A driverless truck reads magnets in the floor with a sensor bar, which has to hang in an opening in the truck's steel floor plate.

- Sensor bar: 500 × 50 × 25 mm, 1.5 kg, with M6 threads in its top at ±200 mm from the middle. Its top must be level with the top of the floor plate.
- Opening: 640 × 200 mm, centred on the bar. No magnetic material may lie within it.
- Floor plate: M6 threads at ±335 mm along the bar and ±20 mm across it.
- Headroom: battery rollers turn 28 mm above the floor plate.
- The bar may sag by no more than 2 mm.
- The air is damp, and the floor is washed.
- One is needed for each truck, 20 a year.

The bar's top is level with the floor plate, so a flat strip laid across the opening holds it without bends or spacers. The strip lies inside the magnet-free zone, which rules out ordinary steel. Aluminium 6061-T6 is non-magnetic and needs no paint in damp air.

The strip is 700 × 70 × 6 mm, laser-cut, with six 6.6 mm holes: four at the ends for the floor plate and two for the bar. The end holes keep 15 mm to each edge.

Over the 670 mm between end screws, the bar and the strip's own weight bend it by about 0.9 mm, even if the bar's stiffness is ignored. With the M6 screw heads it stands 12 mm high under the rollers' 28 mm.

The part in build123d (millimetres):

```python
"""Magnet carrier."""

from build123d import *

SIDES = (-1, 1)
CUT = Mode.SUBTRACT
CLEAR = {3: 3.4, 4: 4.5, 5: 5.5, 6: 6.6, 8: 9, 10: 11, 12: 13.5, 16: 17.5, 20: 22, 24: 26}
MAGNET_HOLES = [(s * 200, 0) for s in SIDES]
CARRIER, CARRIER_HOLES = (700, 70, 6), [(s * 335, t * 20) for s in SIDES for t in SIDES]


def circles(points, d, mode=CUT):
    with Locations(*points):
        Circle(d / 2, mode=mode)


with BuildPart() as carrier:
    with BuildSketch():
        RectangleRounded(*CARRIER[:2], 8)
        circles(CARRIER_HOLES + MAGNET_HOLES, CLEAR[6])
    extrude(amount=CARRIER[2])

result = carrier.part
```
